This plate joins a lifting conveyor deck to its guides. Datum: centreline (x, positive to the right as seen from the mast) and floor (z), deck at its lowest.

On the mast side:
- four rail blocks at x ±110, z 230 and 330, each with four M5 threads, 6 deep, at 32 × 36
- the lift nut's bracket, M6 at x ±21, z 258 and 283
- an M8 screw at x 70, z 358, the target of the end switches

On the deck side:
- two frame plates, 12.7 thick, centred on x ±178.65, with M6 threads in their ends at z 245, 290, 335 and 410
- a junction box, two M4 screws 124 apart about x −50, z 373

Deck and load pull on the plate with a moment of 500 N m about the x axis. Keep within x ±195 and above z 195. We need 60 a year.

Four blocks and a nut bracket must lie in one plane, or the rails bind. So one face is milled flat in one setting, and all of them bolt to it. The plate is cut from 15.88 mm 6061 and faced to 15.5 mm; as it rides on the lift, aluminium saves load. It measures 370 × 218 mm and runs from z 204 to 422.

The frame plates' middles stand 69 mm outside those of the blocks, so the plate bends between them. Each passes on 250 N m through screws up to 165 mm apart, a pull of 1.5 kN. Over half the plate's height that gives 1,500 × 69 / 4,365 = 24 MPa, which is low for 6061-T6.

The 16 block screws go in from the deck side, with heads sunk 5 mm. The 10.5 mm left under the heads lets an M5 × 16 screw reach 5.5 mm into a 6 mm thread. Bracket and frame screws pass through plain 6.6 mm holes. The M4 and M8 holes are tapped.

The part in FreeCAD (millimetres):

```python
"""Carriage plate."""

import FreeCAD as App
import Part
from FreeCAD import Vector

PLATE_13 = 12.7
CLEAR = {3: 3.4, 4: 4.5, 5: 5.5, 6: 6.6, 8: 9, 10: 11}
JUNCTION_HOLES = 124
RAIL_X = 110
BLOCK_Z = (230, 330)
BLOCK_HOLES = (32, 36)
CARRIAGE_Z = (204, 422)
CARRIAGE_T = 15.5
BRACKET_H = 45
BRACKET_Z = 248
BRACKET_HOLES = (42, 25)
TARGET = (70, 358)
SIDE_X = 185
SIDE_ROWS = (245, 290, 335, 410)
SIDE_MID = SIDE_X - PLATE_13 / 2
DECK_JUNCTION = (-50, 373)
SIDES = (-1, 1)


def grid(dx, dy, nx=2, ny=2, middle=(0, 0)):
    return [(middle[0] + dx * (i - (nx - 1) / 2), middle[1] + dy * (k - (ny - 1) / 2)) for i in range(nx) for k in range(ny)]


def block(x0, x1, y0, y1, z0, z1):
    return Part.makeBox(x1 - x0, y1 - y0, z1 - z0, Vector(x0, y0, z0))


def drill(shape, d, depth, places):
    """Holes that go down the z of their places."""
    return shape.cut([Part.makeCylinder(d / 2, depth, Vector(x, y, z - depth)) for x, y, z in places])


BLOCK_SCREWS = [p for s in SIDES for z in BLOCK_Z for p in grid(*BLOCK_HOLES, middle=(s * RAIL_X, z))]
BRACKET_SCREWS = grid(*BRACKET_HOLES, middle=(0, BRACKET_Z + BRACKET_H / 2))
SIDE_SCREWS = [(s * SIDE_MID, z) for s in SIDES for z in SIDE_ROWS]
SINK = 5


def carriage_blank(t):
    return block(-SIDE_X, SIDE_X, *CARRIAGE_Z, CARRIAGE_T - t, CARRIAGE_T)


def make_carriage_plate():
    """Blocks and nut bracket lie on its one milled face, z = 0 here; z runs towards the deck, y is the height above the floor, and x runs against the brief's."""
    plate = carriage_blank(CARRIAGE_T)
    top = lambda spots: [(-x, z, CARRIAGE_T) for x, z in spots]
    plate = drill(plate, CLEAR[5], CARRIAGE_T, top(BLOCK_SCREWS))
    plate = drill(plate, 10, SINK, top(BLOCK_SCREWS))
    plate = drill(plate, CLEAR[6], CARRIAGE_T, top(BRACKET_SCREWS + SIDE_SCREWS))
    plate = drill(plate, 4, CARRIAGE_T, top(grid(JUNCTION_HOLES, 0, 2, 1, DECK_JUNCTION)))
    plate = drill(plate, 8, CARRIAGE_T, top([TARGET]))
    return plate


result = make_carriage_plate()
Part.show(result)
```
